We need the pin that joins a push link to a drone's swinging landing leg, 800 a year. Take the leg holder's side face as datum. Below it is a 6 mm reamed bore in aluminium, 28.6 mm deep, its mouth opened to 7 mm over the first 0.5 mm. Above it lies the bronze link, 3 mm thick, with an 8 mm eye that opens to 9 mm at its mouths. The link must turn freely and stay on. In a hard landing it pulls or pushes sideways with 1.25 kN. From 3.2 mm above the face a crank moves past, and its hub comes within 5.5 mm of the pin's axis. The legs see damp grass and grit.

The 1.25 kN acts about 1.6 mm above the face, and the bore grips from 0.5 mm below it. There the pin bends most: 1,250 × 2.1 / 21.5 mm³ = 122 MPa. Stainless 303 carries that easily, resists damp and turns well.

The shank is 6.03 mm and 10 mm long, a press fit in the 6 mm bore. A shoulder stops it at the holder's face, so the pressing depth sets itself. Above it a 7.95 mm journal, 3.2 mm long, gives the link 0.05 mm of running clearance and 0.2 mm of end play.

The head has to be wider than the eye's 9 mm mouth and narrower than the 11 mm the crank leaves. It is 9.5 mm across and 2 mm thick. The lower end is chamfered to start the press. The pin only grows wider from shank to head, so it is turned from the shank's end in one clamping and parted off behind the head.

The model, in FreeCAD:

```python
"""Lever pin. Pressed into the holder up to its shoulder; its head keeps the link on."""

import FreeCAD as App
import Part
from FreeCAD import Vector

POST_D = 6
LEG_Y = -23.5
HOLDER_WIDE = 28.6
LINK_THICK = 3
LINK_EYE = 8
LINK_PLAY = 0.1
RUNNING = 0.05
HOLDER_REAR = LEG_Y + HOLDER_WIDE / 2
CRANK_FRONT = HOLDER_REAR + LINK_THICK + 2 * LINK_PLAY


def turned(profile):
    """Revolves (radius, z) points about z."""
    points = [Vector(r, 0, z) for r, z in profile]
    face = Part.Face(Part.makePolygon(points + points[:1]))
    return face.revolve(Vector(0, 0, 0), Vector(0, 0, 1), 360)


tight, free, head = POST_D / 2 + 0.015, (LINK_EYE - RUNNING) / 2, CRANK_FRONT - HOLDER_REAR
result = turned([(0, -10), (tight - 0.3, -10), (tight, -9.4), (tight, 0), (free, 0), (free, head), (4.75, head), (4.75, head + 2), (0, head + 2)])
Part.show(result)
```
